An angle sensor reads a small magnet on the end of each servo motor's shaft. What's missing is the piece that carries the magnet.

Datum is the shaft's end face, which is steel, 6.8 mm across on the small motors and 12.8 on the large. In its middle is a socket of 4.05 diameter, 2.5 deep. The magnet is a disc of 6 mm by 3, magnetised across. The sensor's face is 5.2 above the datum and wants a gap of 1.2 to the magnet, whose middle must stay well within 0.25 of the shaft's axis. Steel close behind the magnet weakens its field. Up to 1 mm above the datum the brake leaves a hole of 14 mm.

Speed is up to 5700 rpm, both ways. One holder has to fit both motor sizes; there are six in a robot, 360 a year.

A steel holder would draw off the magnet's field, so this one is aluminium, turned complete from bar and left bare.

The sensor's gap puts the magnet's top at 5.2 − 1.2 = 4.0. The magnet is 3 high, so its seat lies 1 mm above the shaft, and that 1 mm floor also keeps it off the steel.

A 4 mm stem, 2.3 long, centres the holder in the socket and stops 0.2 short of its floor, so that the flange seats on the shaft's face. The magnet lies in a cup of 6.05. Both joints have 0.05 on diameter for adhesive, so together they put the magnet at most 0.05 off the axis.

The head is 8 across, which leaves a wall of about 1 mm round the magnet and 3 mm all round to the brake. Its rim ends 0.5 below the magnet's face, so nothing but the magnet comes near the sensor.

The part in CadQuery (millimetres):

```python
"""Magnet holder."""

import cadquery as cq

MAGNET_D, MAGNET_H, MAGNET_Z = 6, 3, 1  # magnetised across, and held clear of the steel shaft; 1.2 under the sensor
HOLDER_STEM = 4
GLUE_GAP = 0.05

cup, rim = MAGNET_D + GLUE_GAP, MAGNET_Z + MAGNET_H - 0.5
holder = (
    cq.Workplane("XY")
    .circle(HOLDER_STEM / 2)
    .extrude(-2.3)
    .faces("<Z")
    .chamfer(0.3)
    .union(cq.Workplane("XY").circle(8 / 2).extrude(rim))
    .cut(cq.Workplane("XY", origin=(0, 0, MAGNET_Z)).circle(cup / 2).extrude(MAGNET_H))
)

result = holder
```
